An air cylinder sits beside a drill's clamping bar, and an arm must carry its pull across. Measure from the bar's axis and from its rear-facing shoulder.

- Bar: 7.96 mm behind the shoulder, with an upright 3 mm cross hole 5 mm back.
- Cylinder rod: parallel, 34.5 mm to the left and 8.1 mm below. Its M6 thread runs from 11 mm ahead of the shoulder to 9 mm behind, and carries two nuts, each 5.2 mm thick, to hold and adjust the arm.
- Spindles: 6 mm, turning, 12.7 mm to each side of the bar at its height. The arm must pass below the left one.
- A fixed support ends 0.5 mm ahead of the shoulder and reaches 19.7 mm to the left.
- The cylinder pulls back with 90 N over 8.7 mm; a spring returns the arm.
- Aluminium chips and some oil are about.
- We build 1,000 drills a year, with one arm each.

The arm has to slip under a turning spindle and round the end of a fixed support, so it is cranked. It is milled from free-cutting steel, which cuts and drills quickly and is strong enough here.

The hub is 13 mm across and 10 mm long, which steadies it on the bar, and it clears each spindle by 3.2 mm. A cross pin through it carries the pull; the bar's shoulder carries the return.

From the hub, a bar 10 mm deep and 5.5 mm high runs 0.6 mm below the spindle. At the hub it sees 90 × 28 / 92 mm³ = 27 MPa. The depth lies along the pull, where it stiffens the arm most.

A web passes the support with 0.5 mm to spare and brings the outer end 5.5 mm forward. There the arm is 5 mm thick, and both nuts sit within the thread's length. Without the crank, the rear nut would run 1.2 mm past it. The rod hole is 6.3 mm.

CAD program (build123d, mm):

```python
"""Lift finger. x runs to the right, y up and z to the rear; the origin is 27.58 below the bar's axis and 5.5 ahead of its shoulder."""

from math import cos, radians, sin, sqrt
from build123d import *

CUT = Mode.SUBTRACT


def steps(*parts, start=0):
    """A turned outline (z, diameter) from steps (diameter, length) and cones (from, to, length)."""
    points = []
    for *sizes, length in parts:
        points += [(start, sizes[0]), (start := round(start + length, 3), sizes[-1])]
    return list(dict.fromkeys(points))


def polar(r, angle):
    return r * cos(radians(angle)), r * sin(radians(angle))


SNUG = 0.02
HEAD_MODULE, DRIVE_TEETH, IDLER_TEETH, SPINDLE_TEETH = 0.8, 19, 24, 17
SPACING = 25.4  # between the axes of the two spindles
IDLER_Z = HEAD_MODULE * (DRIVE_TEETH + IDLER_TEETH) / 2
PILOT_Z = IDLER_Z + sqrt((HEAD_MODULE * (IDLER_TEETH + SPINDLE_TEETH) / 2) ** 2 - (SPACING / 2) ** 2)
PILOT = (0, PILOT_Z)
CYLINDER = (-34.5, 19.5)
INSIDE_R = 2.2
FINGER_T, FINGER_CRANK, FINGER_LOW, FINGER_HIGH, FINGER_R, FINGER_WEB, ROD_HOLE = 5, 5.5, 18.5, 24, 5, (-26.5, -20.2), 6.3
HUB_R, HUB_L, HUB_BORE, HUB_PIN = 6.5, 10, 8 - SNUG, 3


def half(outside, inside=()):
    """The half section of a turned piece."""
    inside = inside or [(outside[0][0], 0)]
    if inside[0][0] > outside[0][0]:
        inside = [(outside[0][0], 0), (inside[0][0], 0), *inside]
    if inside[-1][0] < outside[-1][0]:
        inside = [*inside, (inside[-1][0], 0), (outside[-1][0], 0)]
    return Face(Wire.make_polygon([(d / 2, 0, z) for z, d in dict.fromkeys([*outside, *inside[::-1]])]))


def turned(outside, inside=()):
    with BuildPart() as piece:
        revolve(half(outside, inside), Axis.Z)
    return piece.part


def bores(outline, places, plane=Plane.XY):
    """Cuts a stepped hole at each place of the plane, along its normal."""
    with Locations(*[plane.location * Pos(place) for place in places]):
        add(turned(outline), mode=CUT)


outer, inner = FINGER_WEB
with BuildPart() as finger:
    with BuildSketch() as arm:
        Polygon((CYLINDER[0], CYLINDER[1] - FINGER_R), (inner, FINGER_LOW), (0, FINGER_LOW), Vector(PILOT) + polar(HUB_R, -45), (0, FINGER_HIGH), (CYLINDER[0], FINGER_HIGH), align=None)
        for place, r in ((CYLINDER, FINGER_R), (PILOT, HUB_R)):
            with Locations(place):
                Circle(r)
        fillet(arm.vertices().sort_by_distance((-HUB_R, FINGER_HIGH, 0))[0], INSIDE_R)
    extrude(amount=FINGER_CRANK + HUB_L)
    with Locations((inner, 0, 0)):
        Box(60, 80, FINGER_CRANK, align=(Align.MIN, Align.CENTER, Align.MIN), mode=CUT)
    with Locations((outer, 0, FINGER_T)):
        Box(60, 80, 2 * HUB_L, align=(Align.MAX, Align.CENTER, Align.MIN), mode=CUT)
    for d, place in ((HUB_BORE, PILOT), (ROD_HOLE, CYLINDER)):
        bores(steps((d, FINGER_CRANK + HUB_L)), [place])
    bores(steps((HUB_PIN, 40), start=-40), [(0, FINGER_CRANK + HUB_L / 2)], Plane.XZ)

result = finger.part
```
